Wind must not lift a cleaning robot off its solar array. A catch at each end of the robot reaches under the modules' frames and travels along with it, normally touching nothing. Measure outward from the array's edge and up from the glass.

- The robot offers a flat bar whose underside is 10 above the glass, from 10 to 50 outside the edge. It has M6 threads 36 outside, 20 to each side of the catch's middle.
- The frames are 35 deep. So are the edge rails of the parking stand, which carry on the line of the array's edge. Neighbouring modules may lie up to 10 lower or higher.
- The robot can shift 10.4 mm across the edge, inward or outward. The catch must neither rub nor lose its hold.
- Uplift: 600 N, on the catch's middle line, anywhere in the overlap.
- It is fitted from outside after the robot is in place.
- Outdoors; 600 a year.

A Z folded from one strip does this with two screws. The strip is 70 wide, laser cut from 5052 and bent with an inside radius of 6.5.

The upright stands 13 outside the edge, 2.6 more than the 10.4 shift. The toe reaches 25 under the frame, so over 14 remain after a shift the other way. Its top is 12 below the frame, which leaves 2 at the largest step. Wings on both sides of the toe slope down by 30 degrees and lead it under a module that lies lower.

The lower bend asks for that room. A gap of 11 would clear the upright itself, but when the full shift inward meets the largest step, the frame's bottom corner would run 0.9 into the bend's inside radius, and the catch would rub. At 13 the corner clears the bend by 0.5.

Thickness comes from the screw line. With 600 N at the toe's tip the lever is 61 mm, and between the holes 56.8 mm of width remains. At 5 mm that gives 155 MPa, below the yield of about 190. At 4 mm it would be 242.

CAD program (build123d, mm):

```python
"""Hook. Reaches under the module's frame, or the stand's edge rail, without touching it, so that wind can't lift the robot; its wings lead it under a module that lies lower.

y runs outward from a line 110 inside the array's edge, and z up from the glass.
"""

import math
from build123d import *

MODULE_H = 35
CLEAR = {3: 3.2, 4: 4.5, 5: 5.5, 6: 6.6, 8: 9, 10: 11, 12: 13}
OVER_MODULE = 110
FLOOR_Z = 20
BAR_W = 40
BAR_T = 10
BAR_Y = 140
BAR_Z = FLOOR_Z - BAR_T
HOOK_W, HOOK_T, HOOK_R, HOOK_GAP, HOOK_UNDER, HOOK_BOLT_Y, HOOK_BOLT_PITCH = 70, 5, 6.5, 13, 12, 146, 40  # the gap keeps the frame's corner out of the lower bend
HOOK_LAP, WING_L, WING_ANGLE = 25, 25, 30  # 14 of the lap are left when the robot has shifted fully
BOTH = (-1, 1)


def mirrored(xs, y):
    return [(side * x, y) for x in xs for side in BOTH]


def bent(plane, corners, thickness, radius=None):
    """The section of a sheet whose middle runs through the corners; the inside radius is one thickness, unless it is given."""
    points, radius = [Vector(c) for c in corners], radius or thickness
    ways = [(b - a).normalized() for a, b in zip(points, points[1:])]
    turns = list(zip(ways[:1] + ways, ways + ways[-1:]))
    across = [Vector(-(u + v).Y, (u + v).X) * (thickness / 2 / (1 + u.dot(v))) for u, v in turns]
    with BuildSketch(plane) as section:
        with BuildLine():
            Polyline(*[p + n for p, n in zip(points, across)], *[p - n for p, n in zip(points[::-1], across[::-1])], close=True)
        make_face()
        for p, n, (u, v) in list(zip(points, across, turns))[1:-1]:
            inward = n if u.cross(v).Z > 0 else -n
            fillet(section.vertices().sort_by_distance(p + inward)[0], radius)
            fillet(section.vertices().sort_by_distance(p - inward)[0], radius + thickness)
    return section.sketch


def circles(plane, centres, d):
    with BuildSketch(plane) as sketch:
        with Locations(*centres):
            Circle(d / 2)
    return sketch.sketch


HOOK_SCREWS = mirrored([HOOK_BOLT_PITCH / 2], HOOK_BOLT_Y)

y, top, toe = OVER_MODULE + HOOK_GAP + HOOK_T / 2, BAR_Z - HOOK_T / 2, -MODULE_H - HOOK_UNDER - HOOK_T / 2
tip, root = OVER_MODULE - HOOK_LAP, HOOK_W / 2 + HOOK_T
reach, low = root + WING_L * math.cos(math.radians(WING_ANGLE)), toe - WING_L * math.sin(math.radians(WING_ANGLE))
with BuildPart() as hook:
    extrude(bent(Plane.YZ, [(BAR_Y + BAR_W / 2, top), (y, top), (y, toe), (tip, toe)], HOOK_T, HOOK_R), HOOK_W / 2, both=True)
    extrude(bent(Plane.XZ.offset(-tip), [(-reach, low), (-root, toe), (root, toe), (reach, low)], HOOK_T, HOOK_R), HOOK_LAP, dir=(0, 1, 0))
    extrude(circles(Plane.XY.offset(BAR_Z), HOOK_SCREWS, CLEAR[6]), -HOOK_T, mode=Mode.SUBTRACT)

result = hook.part
```
